Design the motor arm of a racing quadcopter; one shape must serve all four corners. Take the craft's centre as datum and x along the arm, which lies 36° from the fore-and-aft axis, and y pointing away from that axis. Two M3 bolts clamp it between plates at (15.2, -1.75) and (33.7, -1.64) mm, and its root may fill its own quarter of the craft up to the two centre lines. The motor axis is at x = 111.5 mm. The motor has a 27.8 mm bell, a foot tapped M3, 3 mm deep, on a 16 mm circle (some makes use 19 mm), and a screw head under its shaft. It lifts with up to 15 N. Arms break in crashes and are sold as spares at 3 euros at most; 12,000 a year go into new craft.

The price of the spare settles the material: phenolic laminate, routed from sheet. Carbon would be far stiffer but costs several times as much.

At the outer bolt the moment is 15 × 78 = 1,170 N mm. With 5 mm of thickness and 14.9 mm of width less the hole, the stress is 24 MPa, and higher at the hole's edge. That is a modest margin, and a crash will break the arm. The width tapers from 15.6 mm to about 13 mm towards the motor, where the moment is small.

Bolt holes are reamed to 3.03 mm. They and the root faces have 0.3 mm lead-ins on both sides, so the arm can be turned over for the opposite hand. Slots take motor circles from 16 to 19 mm, round a 7 mm relief that leaves the shaft screw within reach. A fork reaches about 18 mm past the axis, 4 mm beyond the bell, so that a flat obstacle strikes it before the bell while the craft is near level. The bell's top edge stands 17 mm above the arm, so when the craft tilts more than about 15° towards the obstacle, as in fast flight, the bell meets it before the fork does.

CAD program (OpenSCAD, mm):

```openscad
// Arm.

$fn = 96;

WHEELBASE = 223;
ARM_ANGLE = 36;  // from the centre line
ARM_LENGTH = WHEELBASE / 2;
ARM_T = 5;
// reamed for the M3 arm bolts, which locate the arms; close on the M3 motor screws
BOLT_FIT = 3.03;
MOTOR_SLOT = 3.1;
LEAD_IN = 0.3;  // on bolt holes and root faces
// the roots key one another between the plates; an arm slides out when its two bolts are drawn
ROOT_WIDTH = 15.6;
ROOT_GAP = 0.05;
ROOT_TIP = 4;
ARM_HEAD = [[-19, 6.6, 10], [-9.5, 14.6, 8], [2, 10.6, 10], [11, 15.8, 3], [18.7, 7.3, 1.5], [11.7, 0, 6.5]];  // from the motor's axis: x, y, corner radius
// motor foot 16 x 16 to 16 x 19
MOTOR_CIRCLE = 16;
SLOT_CIRCLE = 19;
SHAFT_RELIEF = 7;
INNER_BOLT = [13.3, 7.5];  // from the craft's centre, fore-and-aft and sideways; so is the outer bolt, below
POST_X = 28.25;
POST_Y = 18.5;
eps = 0.01;

function turned(x, y, angle) =
    [x * cos(angle) - y * sin(angle), x * sin(angle) + y * cos(angle)];

ARM_HOLES = [turned(INNER_BOLT.x, INNER_BOLT.y, -ARM_ANGLE), turned(POST_X, POST_Y, -ARM_ANGLE)];

// Corners on one side of the x axis, followed by their mirror images.
function both_sides(half) = concat(
    half,
    [for (i = [len(half) - 1:-1:0]) if (half[i].y != 0) [half[i].x, -half[i].y, half[i][2]]]
);

// Points of the arc of radius r that rounds corner c between its neighbours p and q.
function rounded(p, c, q, r) =
    let (
        u = (p - c) / norm(p - c),
        v = (q - c) / norm(q - c),
        half = acos(u * v) / 2,
        centre = c + (u + v) / norm(u + v) * r / sin(half),
        start = c + u * r / tan(half) - centre,
        a = atan2(start.y, start.x),
        sweep = sign(cross(c - p, q - c)) * (180 - 2 * half),
        steps = max(1, ceil($fn * abs(sweep) / 360))
    )
    [for (i = [0:steps]) centre + r * [cos(a + sweep * i / steps), sin(a + sweep * i / steps)]];

module outline(corners) {
    n = len(corners);
    xy = [for (c = corners) [c.x, c.y]];
    polygon([
        for (i = [0:n - 1])
            each rounded(xy[(i + n - 1) % n], xy[i], xy[(i + 1) % n], corners[i][2])
    ]);
}

// What the lead-ins take off straight edges [from, to], at each of these heights.
module bevels(lines, levels) {
    for (line = lines, z = levels) {
        along = line[1] - line[0];
        translate([line[0].x, line[0].y, z])
            rotate(atan2(along.y, along.x))
                rotate([90, 0, 90])
                    linear_extrude(norm(along))
                        circle(LEAD_IN, $fn = 4);
    }
}

// Bolt hole through the arm, with a lead-in at both ends.
module bolt_hole() {
    r = BOLT_FIT / 2;
    rotate_extrude()
        polygon([
            [0, -eps],
            [r + LEAD_IN + eps, -eps],
            [r, LEAD_IN],
            [r, ARM_T - LEAD_IN],
            [r + LEAD_IN + eps, ARM_T + eps],
            [0, ARM_T + eps]
        ]);
}

module motor_slots() {
    for (angle = [45:90:315])
        rotate(angle)
            hull()
                for (d = [MOTOR_CIRCLE, SLOT_CIRCLE])
                    translate([d / 2, 0])
                        circle(d = MOTOR_SLOT);
}

ROOT = [
    for (p = [
        [ROOT_WIDTH / 2 / sin(ARM_ANGLE), ROOT_GAP / 2],
        [ROOT_TIP, ROOT_GAP / 2],
        [ROOT_GAP / 2, ROOT_TIP],
        [ROOT_GAP / 2, ROOT_WIDTH / 2 / cos(ARM_ANGLE)]
    ]) turned(p.x, p.y, -ARM_ANGLE)
];
ROOT_FACES = [[ROOT[0], ROOT[1]], [ROOT[2], ROOT[3]]];
ARM_CORNERS = concat(
    [for (p = ROOT) [p.x, p.y, 1]],
    both_sides([for (c = ARM_HEAD) [ARM_LENGTH + c.x, c.y, c[2]]])
);

module arm() {
    difference() {
        linear_extrude(ARM_T)
            difference() {
                outline(ARM_CORNERS);
                translate([ARM_LENGTH, 0]) {
                    circle(d = SHAFT_RELIEF);
                    motor_slots();
                }
            }
        for (p = ARM_HOLES)
            translate(p)
                bolt_hole();
        bevels(ROOT_FACES, [0, ARM_T]);
    }
}

arm();
```
